400,000 a year, two for each toy: a small cap that closes the elbow of a toy robot's arm and looks like a joint.

The arm is clear ABS. Its elbow has a round blind hole of 3.6 mm diameter and 3.4 mm depth, with a lead-in that opens it to 4.2 mm at the face. The flat face round the hole is 6.5 mm across. On the right side of the toy, the back of the winding knob turns 2.0 mm outside that face and overlaps the elbow as the arm swings, so the cap has to pass underneath. It mustn't come off in a child's fingers or offer an edge to pick at. It is to look metallic, and other colours will follow.

The knob decides the height. A spherical cap 1.5 mm high passes under it with 0.5 mm to spare. At 5.2 mm across, the cap covers the hole's lead-in and stays inside the flat face, and it has no upright edge at the rim, so a nail finds little to catch.

A spigot 3.5 mm across and 1.2 long gives 0.05 mm a side for solvent, with a 0.3 mm lead-in for quick placing. ABS is the choice because it bonds to the ABS arm and takes silver or coloured paint.

Left solid, spigot and cap together would be 2.7 mm thick and could sink at the crown, where the paint would show it. A hole 1.3 mm wide runs up the spigot and 0.3 mm into the cap. That leaves 1.1 mm of wall and 1.2 mm of crown. The piece is round and draws along its axis, so many fit in one mould.

The model, in build123d:

```python
"""Elbow dome."""

from functools import cache
from build123d import *

ORIGIN = (0, 0)
DRAFT = 1.0
WALL = 1.1
PLAY = 0.05  # a side, round the glued spigot
LEAD_IN = 0.3
ELBOW_DOME = (2.6, 1.5)
ELBOW_BORE = 1.8
SPIGOT = 1.2


def level(z):
    return Plane.XY.offset(z)


def disc(plane, at, radius, flat=None):
    """A circle, with a flat at that distance on its +u side."""
    with BuildSketch() as sketch:
        Circle(radius)
        if flat:
            split(bisect_by=Plane.YZ.offset(flat), keep=Keep.BOTTOM)
    return plane * Pos(*at) * sketch.face()


def drafted(face, depth, angle=DRAFT):
    """The face extruded, narrowing by the draft angle."""
    base = Plane(face)
    with BuildPart() as prism:
        extrude(face, depth)
        draft([f for f in prism.faces() if abs(f.normal_at().dot(base.z_dir)) < 0.5], base, angle)
    return prism.part


def peg(face, length, angle=0.0, lead=LEAD_IN):
    """A pin or spigot with a lead-in at its tip."""
    with BuildPart() as pin:
        if angle:
            add(drafted(face, length, angle))
        else:
            extrude(face, length)
        chamfer(pin.faces().sort_by(Axis(face.center(), face.normal_at()))[-1].edges(), lead)
    return pin.part


def dome(radius, height):
    """A spherical cap on z = 0."""
    ball = (radius**2 + height**2) / (2 * height)
    with BuildPart() as cap:
        with Locations((0, 0, height - ball)):
            Sphere(ball)
        split(bisect_by=Plane.XY)
    return cap.part


def joint_dome(size, bore):
    with BuildPart() as cap:
        add(dome(*size))
        add(peg(-disc(level(0), ORIGIN, bore - PLAY), SPIGOT))
    return cap.part


@cache
def make_elbow_dome():
    with BuildPart() as cap:
        add(joint_dome(ELBOW_DOME, ELBOW_BORE))
        extrude(-disc(level(-SPIGOT), ORIGIN, ELBOW_BORE - PLAY - WALL), -SPIGOT - 0.3, mode=Mode.SUBTRACT)
    return cap.part


result = make_elbow_dome()
```
